An electronics box on the Earth-facing deck of a satellite makes 12 W and has no other planned way to lose it than its roof. Design the radiator that goes on top; one a year.

The roof is thin aluminium sheet, 216 x 200 mm, with edges rounded over the outer 5 mm. The heat arrives mostly along its rim, from the side walls. The radiator lies flat on the roof and is bonded to it. It looks at the Earth, whose warmth and reflected sunlight bring up to 220 W for each square metre. It may reach 60 °C. Launch shakes it at 15 g.

Area comes first. A white painted surface at 60 °C sends out about 593 W/m², taking an emissivity of 0.85. Less the 220 that arrive, 373 remain, so 12 W need 0.032 m². The plate is 190 x 186 mm, or 0.035 m², and loses 13 W. It stays on the flat part of the roof, clear of the rounded edges, so the bond is thin all over.

Thickness spreads the heat. From rim to middle the temperature falls by about 373 x 0.095² / (2 x 167 x 0.00476) = 2 K in 4.76 mm of 6061-T6, so nearly the whole face works. It weighs 0.45 kg, and 15 g pull on the bond with only 67 N.

The plate has no holes. It is cut to its outline from plate, with 3 mm corners, and painted white, with the bonded side masked.

The model, in FreeCAD:

```python
"""Left box radiator."""

import FreeCAD as App
import Part
from FreeCAD import Vector

BOX_LEFT = (216, 200, 160)
RADIATOR_T = 4.76


def slab(w, h, r, z0, z1):
    box = Part.makeBox(w, h, z1 - z0, Vector(-w / 2, -h / 2, z0))
    corners = [e for e in box.Edges if e.BoundBox.ZLength > (z1 - z0) / 2]
    return box.makeFillet(r, corners)


def make_box_radiator(box):
    w, deep, _ = box
    return slab(w - 26, deep - 14, 3, 0, RADIATOR_T)


result = make_box_radiator(BOX_LEFT)
Part.show(result)
```
